The moving body of a fast linear slide, 400 mm long, accelerated at 54 m/s², so mass counts. Datum: front end, middle, top face.

- Top: customers' M6 grid with 9 mm sleeves, y ±24, x 20 + 48k (k 0 to 7), and x 44.
- At x 212 a 5 mm key must pass straight down at y ±24.
- Rail 15 wide, 398 long, hangs with its foot at z -5.5; M4 screws from below at x 20 + 60k.
- End plates: M5 screws at (y, z) ±13, -4.5; ±24, -15.5; ±24, -36. Pins of 3 mm at z -5: y ±18.5 front, ±22 rear.
- Fixed base inside: y ±19 up to z -27.5, widening to ±21.5 at z -44.5; fins below z -46.
- Retracted, grease nipples reach y 20.2 at x 63.5 and 153.5, z -24; guide blocks' top z -10.
- Up to 70 wide. 300 a year, in several lengths later.

One section serves every length, so it is extruded in 6063-T6, sawn and then machined where the rail and the grid need accuracy.

The section is an inverted U, 59 wide and 44.5 high, with inner walls at y ±20 for 1 mm clearance to the base. The walls are 9.5 mm thick because the end screws and the grid threads run in them. Between the two side screws they are hollowed to 2.8 mm, which saves moving mass and clears the nipples.

The rail seat is milled 3 mm into the 8.5 mm roof, with a shoulder on the +y side to set the rail straight. That leaves 5.5 mm for its M4 threads.

The grid threads are 12 mm deep, since they stand over the walls. The pair at x 212 is plain, 6.3 mm right through, for the key. Two 11 mm holes in the +y wall admit the grease gun.

CAD program (CadQuery, mm):

```python
"""Slide channel."""

import cadquery as cq

GRID = 48
SLIDE_TOP = 80
BASE_X = 18                     # front of the base, from the front plate's outer face, which is FRONT_T ahead of the channel
PITCH = {2.5: 0.45, 3: 0.5, 4: 0.7, 5: 0.8, 6: 1, 8: 1.25, 22: 1, 23: 1}
CLEARANCE = {2.5: 2.7, 3: 3.4, 4: 4.5, 5: 5.4, 6: 6.3}
RUN_OUT = 2.5                   # pitches of core hole under a blind thread
LEAD_IN = 0.3
BIG_SEAT = (9, 2.1)             # H7 seat for the 9 x 4 centring sleeve
RAIL_L = 398
RAIL_W = 15
RAIL_END, RAIL_PITCH = 19, 60
RAIL_HOLES = list(range(RAIL_END, RAIL_L, RAIL_PITCH))
GUIDE_H = 24                    # block's face to the rail's foot
BLOCK_L = 40
CAP_T = 7
PORT_X = (BLOCK_L + CAP_T) / 2
PORT_Z = 5.5
BLOCK_X = (37, 127)             # from the front of the base
SEAT_Z = 50.5
CHANNEL_L, SLIDE_W, CHANNEL_H, CHANNEL_EDGE = 400, 59, 44.5, 0.8
FRONT_T = 15
BEVEL_H, BEVEL_W = 6, 2
INSIDE_Y, ROOF_T = 20, 8.5
LIP_Y, LIP_H = 23, 4
HOLLOW_Y, HOLLOW_Z = 26.7, (-32, -19.5)
RAIL_SEAT, RAIL_PLAY = SLIDE_TOP - SEAT_Z - GUIDE_H, 0.5
RAIL_X = (CHANNEL_L - RAIL_L) / 2  # the rail ends clear of both plates
RAIL_SCREWS = [(RAIL_X + x, 0) for x in RAIL_HOLES]
TOP_X = sorted([20 + GRID * k for k in range(8)] + [20 + GRID / 2])
TOP_HOLES = [(x, s * GRID / 2) for x in TOP_X for s in (1, -1)]
TOP_THREAD = 12
KEY_WAYS, KEY_WAY_D = [(x, y) for x, y in TOP_HOLES if x == TOP_X[5]], CLEARANCE[6]
TOP_THREADS = [place for place in TOP_HOLES if place not in KEY_WAYS]
GREASE_WAYS, GREASE_WAY_D = [(SEAT_Z + PORT_Z - SLIDE_TOP, BASE_X + x + PORT_X - FRONT_T) for x in BLOCK_X], 11  # (z, x)
END_SCREWS = [(s * y, z) for y, z in ((13, -4.5), (24, -15.5), (24, -36)) for s in (1, -1)]
END_THREAD = 13
FRONT_DOWELS, REAR_DOWELS = ([(s * y, -5) for s in (1, -1)] for y in (18.5, 22))
DOWEL_D = 3
DOWEL_HOLE = 7
DOWEL_TIGHT = DOWEL_D - 0.02


def core(size):
    return round(size - PITCH[size], 1)


def drilled_depth(size, depth):
    return round(depth + RUN_OUT * PITCH[size], 1)


def tapped(body, points, size, depth):
    return (
        body.pushPoints(points).hole(size, depth)
        .pushPoints(points).hole(core(size), drilled_depth(size, depth))
    )


def both_sides(half):
    """An outline from its +y half."""
    return [*half, *[(-y, z) for y, z in reversed(half)]]


def slide_flank():
    return [(SLIDE_W / 2, BEVEL_H - CHANNEL_H), (SLIDE_W / 2 - BEVEL_W, -CHANNEL_H), (LIP_Y, -CHANNEL_H), (INSIDE_Y, LIP_H - CHANNEL_H)]


def channel_section():
    """The extrusion without its rail groove; its walls are hollowed between the end screws."""
    low, high = HOLLOW_Z
    half = [(SLIDE_W / 2 - CHANNEL_EDGE, 0), (SLIDE_W / 2, -CHANNEL_EDGE), *slide_flank(),
            (INSIDE_Y, low), (HOLLOW_Y, low + 1), (HOLLOW_Y, high - 1), (INSIDE_Y, high), (INSIDE_Y, -ROOF_T)]
    return both_sides(half)


channel = (
    cq.Workplane("YZ")
    .polyline(channel_section()).close()
    .extrude(CHANNEL_L)
    .edges("|X")
    .filter(lambda e: abs(e.Center().y) < HOLLOW_Y + 0.1)
    .fillet(1)
)

# seat of the size 15 rail, with its shoulder on the +y side
rail_seat = (
    cq.Workplane("XY", origin=(0, -RAIL_W / 2 - RAIL_PLAY, -RAIL_SEAT - ROOF_T))
    .box(CHANNEL_L, RAIL_W + RAIL_PLAY, ROOF_T, centered=False)
)
channel = channel.cut(rail_seat)

channel = (
    channel.copyWorkplane(cq.Workplane("XY"))
    .pushPoints(RAIL_SCREWS).hole(4, RAIL_SEAT)
    # mounting grid, 48 x 48
    .pushPoints(TOP_HOLES).hole(*BIG_SEAT)
)
channel = tapped(channel, TOP_THREADS, 6, TOP_THREAD)
channel = channel.pushPoints(KEY_WAYS).hole(KEY_WAY_D, CHANNEL_H)

channel = (
    channel.copyWorkplane(cq.Workplane("ZX", origin=(0, SLIDE_W / 2, 0)))
    .pushPoints(GREASE_WAYS)
    .cskHole(GREASE_WAY_D, GREASE_WAY_D + 2 * LEAD_IN, 90, SLIDE_W / 2)
)

for side, x, dowels in ((-1, 0, FRONT_DOWELS), (1, CHANNEL_L, REAR_DOWELS)):
    end = cq.Plane(origin=(x, 0, 0), xDir=(0, side, 0), normal=(side, 0, 0))
    channel = tapped(channel.copyWorkplane(cq.Workplane(end)), END_SCREWS, 5, END_THREAD)
    channel = channel.pushPoints(dowels).hole(DOWEL_TIGHT, DOWEL_HOLE)

result = channel
```
